Dealers want to put their own name and part number on a 12 V engine actuator, and to read it years later.

- Surface: a zinc-plated steel cylinder, 66 mm across. It is straight from 7.6 to 47 mm behind the mounting face, with a square flange in front and a cone behind.
- Printable area: at least 65 mm round the body by 20 mm along it.
- All of it should be visible from one side.
- It must stay on and legible with oil, spray and wiping, from -40 to +110 °C.
- It comes blank, for the dealer's print.
- 1,200 a year.

White polyester takes dealers' print and stands oil better than paper. It comes as self-adhesive sheet, 0.15 mm thick, which bends easily to a 33 mm radius. A steel-rule die cuts it, which is cheap at this number.

The label is 73 x 24 mm, so a margin of 4 mm at the ends and 2 mm along the sides stays round the 65 x 20 mm print. Round the body, 73 mm covers 126°, and can be seen whole from one side.

It starts 17 mm behind the mounting face and ends at 41. That keeps it 6 mm from the cone, where a flat sheet would crease, and 9 mm from the flange.

The corners are rounded to 1.5 mm, because wiping lifts a sharp corner first. How the adhesive lasts on a hot, oily body is to be tested.

The model, in build123d:

```python
"""Label, as it lies round the body. The origin is on the body's axis, level with the label's front edge, 17 mm behind the mounting face; +Z points to that face."""

from math import radians
from build123d import *

SHELL_D = 66
LABEL_W = 73
LABEL_H = 24
LABEL_T = 0.15
LABEL_CORNER = 1.5
LABEL_R = SHELL_D / 2 + 0.02        # over its adhesive

with BuildPart() as label:
    with BuildSketch(Plane.YZ):
        with Locations((LABEL_R, 0)):
            Rectangle(LABEL_T, LABEL_H, align=(Align.MIN, Align.MAX))
    revolve(axis=Axis.Z, revolution_arc=LABEL_W / radians(LABEL_R + LABEL_T / 2))
    fillet(label.edges().filter_by(lambda e: abs(e.length - LABEL_T) < 1e-3), LABEL_CORNER)

result = label.part
```
